The show engine of a toy car has eight pistons on a one-piece crankshaft. This part links one piston to the crank. It carries only friction, at less than 200 rpm.

Neighbours:
- Crank pin: 3 mm across, 2.5 mm off the crank's axis. Two of these parts share each pin side by side, centred 0.9 mm either side of its middle, between collars 3.7 mm apart.
- Wrist pin: 1.6 mm across, moving between 14.5 and 19.5 mm from the crank's axis. It crosses a pocket in the piston 1.8 mm wide and 3.9 mm across.

The crank and cylinders are in place first. Piston and link then go down the cylinder together, through a bore of 6.18 mm, and must join the crank with a push from above, with no tool. 800,000 a year.

The crank can't be taken apart and there is no access from below, so the lower end has to be open and clip over its pin.

The wrist pin's limits, 19.5 less the 2.5 mm throw, give 17 mm between centres. Two links in 3.7 mm allow 1.6 mm of thickness each, with 0.2 between them and the rest as float. The same 1.6 fits the piston's 1.8 mm pocket.

The big end has a 3.2 mm bore and is 5.2 mm across, so it passes the cylinder. Its mouth is 2.7 mm wide, 0.3 under the pin, and flares outward to find it. Each of its 1 mm arms gives 0.15 mm as the pin goes in. Over the 3.3 mm from shank to lip that is a strain of about 1.5 × 1 × 0.15 / 3.3² = 2 %. ABS stands that for the one push at assembly, but it is near its yield, so the link shouldn't be pulled off and clipped on again and again. The small end is 3.6 mm across with a 1.8 mm bore, and swings freely in the pocket.

The outline is flat and the same right through, so it moulds without slides, parted in its middle plane.

CAD program (build123d, mm):

```python
"""Rod. The origin is the crank pin's centre, not the crank's axis; y runs to the wrist pin and z along the pins."""

from build123d import *

PLAY = 0.2  # a running bore over its shaft
ROD_L = 17
ROD_W = 1.6
BIG_END = 5.2
SMALL_END = 3.6
CRANK_PIN, WRIST_PIN, ROD_MOUTH = 3, 1.6, 2.7  # a rod's open end clips on its pin and strains about 2%
CUT = Mode.SUBTRACT


def both_sides(half):
    """The corners of an outline that is symmetric about x = 0."""
    return [*half, *((-x, y) for x, y in reversed(half) if x)]


with BuildPart() as rod:
    with BuildSketch():
        Polygon(*both_sides([(1.1, 0), (0.85, ROD_L)]), align=None)
        Circle(BIG_END / 2)
        Circle((CRANK_PIN + PLAY) / 2, mode=CUT)
        Polygon(*both_sides([(ROD_MOUTH / 2 + 0.7, -BIG_END / 2), (ROD_MOUTH / 2, -1.2), (ROD_MOUTH / 2, 0)]), align=None, mode=CUT)
        with Locations((0, ROD_L)):
            Circle(SMALL_END / 2)
            Circle((WRIST_PIN + PLAY) / 2, mode=CUT)
    extrude(amount=ROD_W / 2, both=True)

result = rod.part
```
